Two links of a robot arm meet in a round coupling held by ten radial screws. The screw heads need a cover that keeps syrup and dust out.

- Seat: a cylinder 79 mm across and 10 mm wide. The heads lie 0.3 mm below its surface.
- Beside the seat the link is 81 mm across. At one of the two places the other neighbour is a housing 83 mm across that turns 0.5 mm away, and the cover must not touch it.
- It stays put through all arm motion, without tools or adhesive.
- For repairs it is pushed aside onto the 81 mm link and put back, many times.
- Wiped daily with kitchen cleaner.
- Two per arm, 2,000 a year.

The cover has to grip by itself and still slide over an 81 mm link, which calls for a closed elastic ring. Silicone stands the cleaning and the repeated stretching, and a simple shut mould forms the ring whole.

The bore is moulded 77.6 mm across for the 79 mm seat, so the ring stays stretched by 1.8 % and holds on. Passing the link stretches it by 4.4 %, which hands can do.

It is 10 mm wide and fills the seat. Stretching narrows it slightly, so it keeps clear of the turning housing.

The section is 2.2 mm thick. On its seat the outside comes to about 83.3 mm, roughly 1.2 mm proud of the link. Both outer edges are rounded to 0.6 mm, so that a cloth runs over the step. A fine V groove, 0.3 mm deep, runs round the middle.

The part in CadQuery (millimetres):

```python
"""Elbow band."""

import cadquery as cq

neck_r, band = 40.5, 10
BAND_SEAT, BAND_PROUD, BAND_ROUND, BAND_SEAM = 1, 0.5, 0.6, 0.3
BAND_STRETCH = 0.7  # a band's bore is moulded this much under its collar's radius
collar_r = neck_r - BAND_SEAT

r = neck_r + BAND_PROUD
seam = (
    cq.Workplane("XZ")
    .moveTo(r, -band / 2)
    .polygon(4, 2 * BAND_SEAM)
    .revolve(360, (0, 0, 0), (0, 1, 0))
)
result = (
    cq.Workplane("XY")
    .circle(r)
    .circle(collar_r - BAND_STRETCH)
    .extrude(-band)
    .edges(cq.selectors.RadiusNthSelector(-1))
    .fillet(BAND_ROUND)
    .cut(seam)
)
```
